This body separates load lock vacuum from the room air around a crank. Datums are the floor's upper face, on which it stands, and a 15 mm shaft's axis 25.5 mm above; x runs away from the door, y along the shaft.

Floor: opening 76 x 100 mm centred at x -21; M6 screws at x -17.5, y ±61.5; M4 locators at x 19, y ±63.5; sealing ring 118 x 2.65. Shaft, each side: bush 15 x 17 x 15 at y 40 to 55, 1 mm back-up ring, 3 mm seal cord in a 4 mm space, then a cap (spigot 19.35 x 5.5, disc 35.5 x 2.5, two M3 on a 28 mm circle). Inside: a 30 mm hub and spacers filling y ±31.8, and a 47 mm crank 16 mm wide, swinging doorward from 75° to 46° off the floor. Brackets pull 523 N on M6 screws at x -44.25 and 3.25, y ±38; room air lifts with 950 N. 400 a year.

The body has to be leak-tight, so it is milled from one 6061-T6 billet: no welds, no casting pores, and no hole through the vacuum wall except the shaft's.

It is a cup, 44.5 mm high. The pocket opens toward the floor and ends in a 3.2 mm closed end, which leaves the hub 0.8 mm. A shallower bay, 13 mm deep, gives the crank room toward the door. Pocket corners are R7.5 for the cutter.

The flange is 92 x 136 x 19 mm. Its groove, 3.6 wide and 2.06 deep, squeezes the ring 22% and runs outside the opening but inside the mounting holes, which therefore need no seals.

Both 17 mm bush seats lie on one line and can be reamed in one pass. The glands are bored 19.5 mm from each end, with 30° lead-ins so that the seals are not cut. The bracket threads are blind, 10 mm deep.

The model, in CadQuery:

```python
"""Housing, drawn upside down: z = 0 is its closed end, z = HEIGHT the face that stands on the floor; x = 0 is the shaft's axis."""

from math import radians, tan
import cadquery as cq

HEIGHT, FLANGE_T, SHAFT_Z = 44.5, 19, 19
FLANGE_X, EAR_X, NOSE_X, END_Y, NOSE_Y, BEVEL = 25, -36, -67, 68, 59, 14
BODY_LEFT, BODY_RIGHT, BULGE_X, BULGE_Y = -33, 14, 21, 50
WELL_LEFT, WELL_RIGHT, WELL_Y, WELL_R, FLOOR = -29, 16.5, 32, 7.5, 3.2
BAY_LEFT, BAY_DEPTH = -50, 13
RING_X = -21
RING_W = 85
RING_L = 109
RING_R = 9
GROOVE_W, GROOVE_DEPTH = 3.6, 2.06  # static vacuum gland: 22% of squeeze on an ISO 3601 cord
MOUNT_X, MOUNT_Y, MOUNT_SINK, PEG_X, PEG_Y = -17.5, 61.5, 8.4, 19, 63.5
PEG_TAP, FOOT_TAP, CAP_TAP = 9.5, 10, 8  # thread depths
CLEAR = {3: 3.4, 4: 4.5, 5: 5.5, 6: 6.6}  # ISO 273 clearance holes
SEAT_D = 17
BUSH_LEAD = 0.6
LEAD_ANGLE = 30
GLAND_D = 19.5
GLAND_Y = 55
SEAL_LEAD = 1.5
CAP_T = 2.5
RECESS_D = 36
CAP_SCREW_R = 14
CAP_Y = END_Y - CAP_T
POST_X = -20.5
FOOT_PITCH = 47.5
FOOT_SCREW_Y = 38
SIDES = (-1, 1)
MOUNTS = [(MOUNT_X, s * MOUNT_Y) for s in SIDES]
PEGS = [(PEG_X, s * PEG_Y) for s in SIDES]
FEET = [(POST_X + e * FOOT_PITCH / 2, s * FOOT_SCREW_Y) for s in SIDES for e in SIDES]


def outline(corners):
    """A face from corners (u, v, radius)."""
    points = [(u, v) for u, v, _ in corners]
    sketch = cq.Sketch().polygon(points + points[:1])
    for u, v, r in corners:
        sketch = sketch.vertices(cq.selectors.NearestToPointSelector((u, v, 0))).fillet(r).reset()
    return sketch


def symmetric(half):
    return outline([(x, -y, r) for x, y, r in half] + half[::-1])


def flange_outline():
    return symmetric([(NOSE_X, NOSE_Y, 1.5), (EAR_X, NOSE_Y, 5), (EAR_X, END_Y, 0.8), (FLANGE_X, END_Y, 0.8)])


def body_outline():
    return symmetric([(BODY_LEFT, END_Y, 0.8), (BODY_RIGHT, END_Y, 0.8), (BODY_RIGHT, BULGE_Y, 3.5), (BULGE_X, BULGE_Y, 3)])


def pocket_outline(left):
    return symmetric([(left, WELL_Y, WELL_R), (WELL_RIGHT, WELL_Y, WELL_R)])


def ring_outline(out=0):
    return symmetric([(RING_X + e * (RING_W / 2 + out), RING_L / 2 + out, RING_R + out) for e in SIDES])


top = cq.Workplane("XY", origin=(0, 0, HEIGHT))

flange = top.placeSketch(flange_outline()).extrude(-FLANGE_T)
bevel = (  # bevel under the nose
    cq.Workplane("XZ", origin=(NOSE_X, 0, HEIGHT - FLANGE_T))
    .polyline([(0, 0), (BEVEL, 0), (0, BEVEL)])
    .close()
    .extrude(END_Y, both=True)
)
body = cq.Workplane("XY").placeSketch(body_outline()).extrude(HEIGHT - FLANGE_T)
housing = flange.cut(bevel).union(body)

for left, depth in ((BAY_LEFT, BAY_DEPTH), (WELL_LEFT, HEIGHT - FLOOR)):  # crank pocket, open to room air
    housing = housing.cut(top.placeSketch(pocket_outline(left)).extrude(-depth))

groove = (
    top.placeSketch(ring_outline(GROOVE_W / 2))
    .extrude(-GROOVE_DEPTH)
    .cut(top.placeSketch(ring_outline(-GROOVE_W / 2)).extrude(-GROOVE_DEPTH))
)
housing = housing.cut(groove)

housing = (
    housing.copyWorkplane(top)
    .pushPoints(MOUNTS)
    .cskHole(CLEAR[6], MOUNT_SINK, 90)
    .pushPoints(PEGS)
    .hole(4, PEG_TAP)
    .pushPoints(FEET)
    .hole(6, FOOT_TAP)
)

# shaft bore with lead-ins for seals and bushes
flare = tan(radians(LEAD_ANGLE))
bore = (
    cq.Workplane("XY", origin=(0, 0, SHAFT_Z))
    .polyline(
        [
            (0, 0),
            (SEAT_D / 2, 0),
            (SEAT_D / 2, GLAND_Y - BUSH_LEAD),
            (SEAT_D / 2 + BUSH_LEAD * flare, GLAND_Y),
            (GLAND_D / 2, GLAND_Y),
            (GLAND_D / 2, CAP_Y - SEAL_LEAD),
            (GLAND_D / 2 + SEAL_LEAD * flare, CAP_Y),
            (RECESS_D / 2, CAP_Y),
            (RECESS_D / 2, END_Y),
            (0, END_Y),
        ]
    )
    .close()
    .revolve(360, (0, 0, 0), (0, 1, 0))
)
cap_screws = (
    cq.Workplane("XZ", origin=(0, END_Y, SHAFT_Z))
    .pushPoints([(0, s * CAP_SCREW_R) for s in SIDES])
    .circle(1.5)
    .extrude(CAP_T + CAP_TAP)
)
housing = housing.cut(bore.union(cap_screws).mirror("XZ", union=True))

result = housing
```
